Two cables and a bundle of three more cross the work room of a lathe just under its roof, from the cabinet at the back to the control panel, door lock and lamp in front. They need protection from chips and coolant, and must never sag onto what moves below.

With x from the left wall, y from the front and z from the floor, the roof's underside is at z = 1648. The cables are tied at y = 250 and y = 940, on bars 20 mm wide. There they lie at x = 1444 (7.5 mm thick), 1458 (5.5 mm) and 1486 (12.3 mm), about 16 mm below the roof.

A travelling wall and a pleated cover pass underneath, up to z = 1582. Leave little air above them, or chips get through. Left of x = 1419 another sheet closes that gap, and its flange lies against the roof. A moving hood comes as far right as x = 1434, up to z = 1588. A wall rib stands from x = 1522, up to z = 1646. The cables weigh next to nothing. 120 machines a year, one set of cables in each.

The cables have to be covered from below and from both sides; the roof already covers the top. So this is an open channel hung under the roof: 2 mm DC01, laser-cut, folded and powder coated.

Inside it is 77 mm wide, from x = 1438 to 1515, which takes both cables and the bundle in their tied positions. Outside, the walls stay 2 mm from the hood's limit and 5 mm from the rib.

The floor's underside is at z = 1584. That is 2 mm above the travelling wall and the pleated cover, so little gets through between them and the floor. The channel is 62 mm deep inside.

But it is open at both ends. Left so, it would be a passage of 77 x 62 mm over the covers, through which chips and coolant get from the work room to behind them. So the front end must be plugged once the cables are in, before they are tied there: a block of closed-cell NBR foam, 80 x 65 mm and 30 mm long, slit from above for the cables and pressed in. It is soft enough to go in under the tie bar.

Beside the channel, too, the gap over the pleated cover would stay open, from z = 1582 up to the lips at 1646: 17 mm wide between the sheet that ends at x = 1419 and the left wall at 1436, and 5 mm between the right wall and the rib. The designer of that sheet is asked to run it on below the left lip to x = 1435, while its flange still ends at 1419. Until that is done, the 17 mm stay open to chips and coolant. The 5 mm must be filled with a strip of the same foam, 8 mm thick, 62 mm high and 51 mm long, pressed in beside the rib, which reaches from y = 519 to 570. The plug and the strip are pieces of their own, and the model below is of the folded sheet alone. Both still have to be added to the machine's parts; until they are, the front end and the 5 mm stay open too.

It runs from y = 270 to 920, which leaves 10 mm to each tie bar, so the ties can still be reached. An 18 mm lip on each side turns outward against the roof for welding; the right one just fits over the rib. Four plain bends along one direction make the whole shape.

The model, in FreeCAD:

```python
"""Roof duct."""

import math
import FreeCAD as App
import Part
from FreeCAD import Vector

T = 2  # sheet; bends have an inside radius of one thickness
TOP = 1650
ROOF_DUCT = (1438, 1515, 270, 920, 1586)


def rounded_outline(corners, y):
    """Closed wire across Y through corners (x, z, radius); the rounded corners are square."""
    points = [Vector(x, y, z) for x, z, r in corners]
    edges, at = [], points[0]
    for i in range(1, len(points)):
        p, r = points[i], corners[i][2]
        if r:
            back = (points[i - 1] - p).normalize() * r
            ahead = (points[(i + 1) % len(points)] - p).normalize() * r
            middle = p + (back + ahead) * (1 - math.sqrt(0.5))
            edges.append(Part.LineSegment(at, p + back).toShape())
            edges.append(Part.Arc(p + back, middle, p + ahead).toShape())
            at = p + ahead
        else:
            edges.append(Part.LineSegment(at, p).toShape())
            at = p
    edges.append(Part.LineSegment(at, points[0]).toShape())
    return Part.Wire(edges)


(x0, x1, y0, y1, z), top = ROOF_DUCT, TOP - T
# carries the cables of panel, door lock and lamp over the work room
section = rounded_outline([
    (x0 - 18, top, 0),
    (x0, top, 2 * T),
    (x0, z, T),
    (x1, z, T),
    (x1, top, 2 * T),
    (x1 + 18, top, 0),
    (x1 + 18, top - T, 0),
    (x1 + T, top - T, T),
    (x1 + T, z - T, 2 * T),
    (x0 - T, z - T, 2 * T),
    (x0 - T, top - T, T),
    (x0 - 18, top - T, 0),
], y0)
duct = Part.Face(section).extrude(Vector(0, y1 - y0, 0))

result = duct
Part.show(result)
```
